Inside a robot joint, a plate stands between the encoders and the drive board. It locates the encoder parts and takes away the board's heat. Height z is from the motor's rear carrier; angles are about the joint's axis.

- Four pillars, tops at z 25, radius 43.5, at 45°, 135°, 225° and 315°, M3 threads
- Ball bearing 32 outside, 4 wide, on the axis from z 25.8
- Encoder reader against the underside: two M3 screws, 38.5 out along 255° and 5.5 to either side
- Drive board: underside at z 32.5, three M3 studs at radius 43.5, at 60°, 180° and 300°
- Its power stage covers x 14 to 38, y ±23, and loses 5.5 W through a soft pad of 3 W/m K
- Three 2 mm motor leads pass at x 42, within y ±3.4
- M3 cable post at x 43.7, y 8.5
- Room: 98 across
- 1500 a year, light

Heat rules out plastic, so this is a 6061-T6 disc, turned and milled, 95 across and 4 thick. The pad covers about 1065 mm² and is 3.5 thick, which makes 0.0035 / (3 × 0.001065) = 1.1 K/W, or 6 K at 5.5 W. From there the heat goes down the pillars.

The bearing presses into a 31.98 seat on a lip 0.8 thick. The reader is screwed to the same plate, so bearing and sensors stay true to each other.

Three bosses, 7 across and 3.5 high, carry the board and set the pad's thickness. The pillar screws sit in counterbores 2.5 deep; their heads stand only 0.5 proud under the board.

A notch 8 wide, open to the rim from x 38.5, lets the motor leads through. Three 20 mm windows save weight. They lie at 100°, 155° and 205°, away from the power stage, where the metal is needed.

CAD program (FreeCAD, mm):

```python
"""Arm bridge. Stands on four thick pillars. It holds the output encoder's bearing and the reader true to each other, and leads the power stage's heat to the rear carrier.
Here z 0 is the plate's underside, which lies at z 25 over the rear carrier."""

import FreeCAD as App
import Part
from FreeCAD import Vector
from math import cos, radians, sin

TIGHT = 0.02
CLEAR = {3: 3.4, 4: 4.5, 8: 9}
COUNTERBORE = {3: 6, 4: 8}
POST_ANGLES = (60, 180, 300)
PILLAR_ANGLES = (45, 135, 225, 315)
READER_ANGLE = 255
WINDOW_ANGLES = (100, 155, 205)
BRIDGE_T = 4
BRIDGE_LIP = 0.8
BRIDGE_SINK = 2.5
BRIDGE_BOSS_D = 7
PAD_T = 3.5
READER_HOLES = 11
B6705 = dict(d=32)
ARM = dict(tube_bearing=B6705, post_r=43.5, board_d=96, notch_x=38.5, tie_at=(43.7, 8.5), window=(30, 20))


def outline(corners):
    """(radius, z) points of a turned profile from (diameter, z) corners; a third number chamfers that corner."""
    points = [Vector(d / 2, 0, z) for d, z, *_ in corners]
    out = []
    for k, (here, corner) in enumerate(zip(points, corners)):
        sides = (points[k - 1], points[(k + 1) % len(points)])
        out += [here + (side - here).normalize() * corner[2] for side in sides] if len(corner) > 2 else [here]
    return out


def turned(corners):
    """Half section of a turned shape, for revolving about Z."""
    points = outline(corners)
    return Part.Face(Part.makePolygon(points + points[:1]))


def ring_of(r, angles, z=0):
    return [Vector(r * cos(radians(a)), r * sin(radians(a)), z) for a in angles]


BRIDGE_NOTCH_W = 8


def reader_holes(drive, z=0):
    """Places of the encoder reader's two screws, seen from the reader."""
    return [Vector(drive["post_r"] - 5, side * READER_HOLES / 2, z) for side in (-1, 1)]


def bridge_corners(drive):
    d, seat = drive["board_d"] - 1, drive["tube_bearing"]["d"]
    return [(seat - 2, 0, 0.2), (d, 0, 0.3), (d, BRIDGE_T), (seat - TIGHT, BRIDGE_T, 0.3), (seat - TIGHT, BRIDGE_LIP), (seat - 2, BRIDGE_LIP)]


drive = ARM

bridge = turned(bridge_corners(drive)).revolve(Vector(0, 0, 0), Vector(0, 0, 1), 360)
bosses = [Part.makeCylinder(BRIDGE_BOSS_D / 2, PAD_T, place) for place in ring_of(drive["post_r"], POST_ANGLES, BRIDGE_T)]
bridge = bridge.multiFuse(bosses).removeSplitter()

below = Vector(0, 0, -1)
through = BRIDGE_T + PAD_T + 2
reader_turn = App.Rotation(Vector(0, 0, 1), READER_ANGLE)
screws = ring_of(drive["post_r"], POST_ANGLES) + [Vector(*drive["tie_at"], 0)] + [reader_turn.multVec(place) for place in reader_holes(drive)]
cuts = [Part.makeCylinder(3 / 2, through, place + below) for place in screws]
for place in ring_of(drive["post_r"], PILLAR_ANGLES):
    cuts.append(Part.makeCylinder(CLEAR[3] / 2, through, place + below))
    cuts.append(Part.makeCylinder(COUNTERBORE[3] / 2, through, place + Vector(0, 0, BRIDGE_T - BRIDGE_SINK)))
for place in ring_of(drive["window"][0], WINDOW_ANGLES):  # to save weight
    cuts.append(Part.makeCylinder(drive["window"][1] / 2, through, place + below))

# way for the phase leads
notch = Part.makeBox(drive["board_d"], BRIDGE_NOTCH_W, through, Vector(drive["notch_x"], -BRIDGE_NOTCH_W / 2, -1))
notch = notch.makeFillet(2.5, [e for e in notch.Edges if e.BoundBox.ZLength > through / 2])
cuts.append(notch)

for tool in cuts:
    bridge = bridge.cut(tool)

result = bridge.removeSplitter()
Part.show(result)
```
